We need the piece that joins a bag conveyor to its base rail and lets it be set crosswise and in height. There are two per machine, 3,000 a year.

Datum: the rail's top face, on its centreline, at the conveyor's middle. The rail is a tube 20 wide and 40 high, running crosswise. An M8 knob screws into its outer side 20 below the top. The conveyor must shift 25 to either side of that knob.

The conveyor's sides are 157 apart inside. An M8 carriage bolt runs crosswise through both, 2 from the rail's centreline toward the machine's middle. It sits 23 above the datum at the lowest and must rise 25. Its neck, 8 square, reaches 3.5 inside one of the sides. A spacer tube 151.8 long lies on the bolt between the sides. The belt's return run, 150 wide, passes 13 above the datum at its lowest.

Load is 100 N per piece. The room is dry and wiped daily.

Two adjustments at right angles suggest two slots in one folded part. I use 2 mm 304 sheet, laser-cut and folded: it stands the wiping and needs no welding.

A base strip lies on the rail. Two ears rise from it inside the conveyor's sides, 156.4 over their outer faces, which leaves 0.3 mm each side. Their inner faces are 152.4 apart, so the bolt draws them in 0.6 mm before the spacer tube stops them. Each ear has an upright slot 9 wide and 33.1 long: 25 of rise plus the 8 mm bolt. The slot's ends are square, because the bolt's square neck slides in it. The strip is only 2 thick, so the belt clears it by 11 mm.

A tab folds down the rail's outer side to 36 below its top. Its level slot is 58.1 long, 50 of travel plus the stud. The tab is 100 long, so about 21 mm of metal remains at each end of the slot. Each ear carries only 50 N.

The model, in OpenSCAD:

```openscad
// Saddle. Lies on a rail: two slotted ears carry the conveyor, a tab is clamped to the rail's outside.

$fn = 96;
eps = 0.01;

SHEET = 1.5;
BRACKET = 2;
FOOT_H = 12;
RAIL_W = 20;
RAIL_H = 40;
RAIL_X = 267;
RAIL_TOP = FOOT_H + RAIL_H;
CLAMP_SLOT = 9;
CROSS_SLIDE = [-30, 20];
CROSS_TRAVEL = CROSS_SLIDE[1] - CROSS_SLIDE[0];
ROLLER_Z = 116;
BED_W = 160;
BED_IN = BED_W / 2 - SHEET;
BOLT_X = 265;
BOLT_Z = -41;
RAISE = 25;
EAR_Y = BED_IN - 0.3;

edge = RAIL_W / 2 - BRACKET;
bolt = ROLLER_Z + BOLT_Z - RAIL_TOP;
top = bolt + RAISE + 14;

// Profile of a block up to the ears' top, its two lower corners rounded.
module block(half_width, bottom, radius, extra = 0) {
    hull() {
        for (side = [-1, 1])
            translate([side * (half_width - radius), bottom + radius])
                circle(r = radius);
        translate([-half_width, top + extra - 1])
            square([2 * half_width, 1]);
    }
}

module ears() {
    translate([edge - 30, 0, 0])
        rotate([90, 0, 90])
            linear_extrude(height = 30)
                difference() {
                    block(EAR_Y, 0, 2 * BRACKET);
                    block(EAR_Y - BRACKET, BRACKET, BRACKET, extra = eps);
                }
}

// Quarter bend about the rail's upper edge.
function bend(radius, angles) =
    [for (a = angles) [edge + radius * cos(a), -BRACKET + radius * sin(a)]];

module tab() {
    step = 360 / $fn;
    rotate([90, 0, 0])
        linear_extrude(height = 100, center = true)
            polygon(concat(
                [[0, 0]],
                bend(BRACKET, [90 : -step : 0]),
                [[RAIL_W / 2, -36], [RAIL_W / 2 + BRACKET, -36]],
                bend(2 * BRACKET, [0 : step : 90]),
                [[0, BRACKET]]
            ));
}

module ear_slots() {
    translate([BOLT_X - RAIL_X, 0, bolt + RAISE / 2])
        rotate([90, 0, 0])
            linear_extrude(height = 2 * BED_W, center = true)
                offset(r = 0.5)
                    offset(delta = -0.5)
                        square([CLAMP_SLOT, RAISE + 8.1], center = true);
}

module tab_slot() {
    rotate([90, 0, 90])
        linear_extrude(height = RAIL_W)
            hull()
                for (side = [-1, 1])
                    translate([side * (CROSS_TRAVEL + 8.1 - CLAMP_SLOT) / 2, -RAIL_H / 2])
                        circle(d = CLAMP_SLOT);
}

difference() {
    union() {
        ears();
        tab();
    }
    ear_slots();
    tab_slot();
}
```
